This is the plate that a 1,500 kg rack stands on while a low carrier moves it. It turns with the rack on a geared bearing. One per machine, 200 a year.

Datum is the turning axis and the bearing's top face. The bearing takes ten M8 screws on a 520 mm circle, and has two 8 mm dowels on the same circle, opposite each other and midway between screws, standing 8 mm up. A camera looks up through the middle and needs 370 mm clear. Its plastic well hangs below on four M5 screws on a 472 mm circle; flange and screw heads need 5.5 mm inside a 243 mm radius. A steel switch flag hangs on an M5 screw 202 mm out, toward the rear (+x) and in line with one of the well's screws. Fixed gear guards reach 339 mm out, 2.5 mm below the face, and no finger may get in there.

Racks bear anywhere, with up to 9 kN along one end. Stay within 900 × 800 mm and 22 mm thick.

A flat 6061-T6 plate, routed from both sides and powder coated, needs no welding and stays flat. It is 860 × 760 × 20 mm, with ends curved at R950, corners of R80 and a 3 mm round on the top edge.

Underneath, a recess 6 mm deep and 244 mm in radius takes the well's flange. Outside 345 mm, pockets 10 mm deep save mass and leave ribs. Between the two the underside stays plain, so the gap over the guards doesn't open. With 9 kN on an end edge, the 10 mm skin alone would see 9,000 × 85 / 12,100 = 63 MPa.

The ten M8 heads sink into 10 mm counterbores, below the rack. One dowel has a round hole; the other has a radial slot with 1 mm of room each way, so it sets only the angle. The M5 thread for the flag is blind. So is a 24 mm hole near the front, which keeps fingers from the gears.

CAD program (CadQuery, mm):

```python
"""Top plate."""

import math
import cadquery as cq

SIDES = (-1, 1)  # for the two slanted ribs
PITCH = {3: 0.5, 4: 0.7, 5: 0.8, 6: 1, 8: 1.25, 10: 1.5, 12: 1}
CLEAR = {3: 3.4, 4: 4.5, 5: 5.5, 6: 6.6, 8: 9, 10: 11}
PLAY = 0.04  # added to the width of the dowel slot
EDGE_BREAK = 0.4  # on cut edges that a hand meets
PLATE_L, PLATE_W, PLATE_T, PLATE_END_R, PLATE_CORNER, PLATE_EDGE = 860, 760, 20, 950, 80, 3
WELL_R = 185
WELL_FLANGE_R = 243
WELL_SEAT = 6
WELL_SCREW_R = 236
PLATE_SCREW_R, PLATE_SCREWS = 260, 10
PLATE_BORE, PLATE_BORE_L = 15, 10  # counterbores
SERVICE_HOLE, SERVICE_AT = 24, (-333, 22)
SERVICE_DEPTH = 15  # blind, so that no finger reaches the gears
PLATE_DOWEL = 8
PLATE_DOWEL_HOLE = 12
PLATE_DOWEL_AT = 18
DOWEL_SLIP = 1  # the second dowel of a pair stands in a slot, with this much room each way along the line between them
POCKET_DEPTH, POCKET_R, POCKET_BORDER, POCKET_RIB, POCKET_CORNER = 10, 345, 24, 24, 11  # the underside is plain over the guards
HOME_AT = (202, 0)
FLAG_THREAD = (5, 8.5)


def polar(r, angle, about=(0, 0)):
    return about[0] + r * math.cos(math.radians(angle)), about[1] + r * math.sin(math.radians(angle))


def heading(a, b):
    return math.degrees(math.atan2(b[1] - a[1], b[0] - a[0]))


def circle_of(r, count, first=0):
    return [polar(r, first + 360 * k / count) for k in range(count)]


def tapped(d, depth, place):
    """A blind thread upwards from this place, with the tap drill's hole three pitches further."""
    thread = cq.Workplane(origin=place).circle(d / 2).extrude(depth)
    drill = cq.Workplane(origin=place).circle(round(d - PITCH[d], 1) / 2).extrude(depth + 3 * PITCH[d])
    return thread.union(drill)


def dowel_slot(d, pair):
    """For the second of two dowels: it holds the angle, and leaves their distance free."""
    return cq.Workplane().pushPoints([pair[1]]).slot2D(2 * DOWEL_SLIP + d + PLAY, d + PLAY, heading(*pair))


def plate_plan(grow=0):
    """The outline: straight sides, arched ends and round corners."""
    end_centre = PLATE_L / 2 - PLATE_END_R
    y = PLATE_W / 2 - PLATE_CORNER
    x = end_centre + math.sqrt((PLATE_END_R - PLATE_CORNER) ** 2 - y**2)  # centre of a corner
    angle = heading((end_centre, 0), (x, y))
    side, end = PLATE_W / 2 + grow, PLATE_L / 2 + grow
    mx, my = polar(PLATE_CORNER + grow, (angle + 90) / 2, (x, y))
    ex, ey = polar(PLATE_CORNER + grow, angle, (x, y))
    return (
        cq.Workplane()
        .moveTo(x, side)
        .threePointArc((mx, my), (ex, ey))
        .threePointArc((end, 0), (ex, -ey))
        .threePointArc((mx, -my), (x, -side))
        .lineTo(-x, -side)
        .threePointArc((-mx, -my), (-ex, -ey))
        .threePointArc((-end, 0), (-ex, ey))
        .threePointArc((-mx, my), (-x, side))
        .close()
    )


def plate_pockets():
    pockets = (
        plate_plan(-POCKET_BORDER)
        .extrude(POCKET_DEPTH)
        .cut(cq.Workplane().circle(POCKET_R).extrude(2 * POCKET_DEPTH, both=True))
        .cut(cq.Workplane().box(PLATE_L, 3 * POCKET_RIB, 4 * POCKET_DEPTH))
        .cut(cq.Workplane().box(9 * POCKET_RIB, PLATE_L, 4 * POCKET_DEPTH))
    )
    for s in SIDES:
        rib = cq.Workplane().box(2 * PLATE_L, POCKET_RIB, 4 * POCKET_DEPTH)
        pockets = pockets.cut(rib.rotate((0, 0, 0), (0, 0, 1), s * heading((0, 0), (PLATE_L, PLATE_W))))
    return (
        pockets.faces("<Z")
        .wires()
        .toPending()
        .offset2D(-POCKET_CORNER)
        .offset2D(POCKET_CORNER)
        .extrude(POCKET_DEPTH, combine=False)
    )


def plate_dowels():
    return circle_of(PLATE_SCREW_R, 2, PLATE_DOWEL_AT)


FLAG_PLACE = (*HOME_AT, WELL_SEAT)  # under the plate

plate = (
    plate_plan()
    .moveTo(0, 0)
    .circle(WELL_R)
    .extrude(PLATE_T)
    .faces(">Z")
    .edges()
    .fillet(PLATE_EDGE)
    .cut(cq.Workplane().circle(WELL_FLANGE_R + 1).extrude(WELL_SEAT))
    .cut(plate_pockets())
    .faces("<Z")
    .edges()
    .chamfer(EDGE_BREAK)
)
plate = (
    plate.faces(">Z")
    .workplane(origin=(0, 0, PLATE_T))
    .polarArray(PLATE_SCREW_R, 0, 360, PLATE_SCREWS)
    .cboreHole(CLEAR[8], PLATE_BORE, PLATE_BORE_L)
    .polarArray(WELL_SCREW_R, 0, 360, 4)
    .hole(5)  # M5
    .pushPoints([SERVICE_AT])
    .hole(SERVICE_HOLE, SERVICE_DEPTH)
)
plate = (
    plate.faces(">Z")
    .edges("%CIRCLE")
    .filter(lambda e: PLATE_BORE / 2 - 0.1 < e.radius() < SERVICE_HOLE / 2 + 0.1)
    .chamfer(EDGE_BREAK)
)
plate = (
    plate.cut(cq.Workplane().pushPoints(plate_dowels()[:1]).circle(PLATE_DOWEL / 2).extrude(PLATE_DOWEL_HOLE))
    .cut(dowel_slot(PLATE_DOWEL, plate_dowels()).extrude(PLATE_DOWEL_HOLE))
    .cut(tapped(*FLAG_THREAD, FLAG_PLACE))
)

result = plate
```
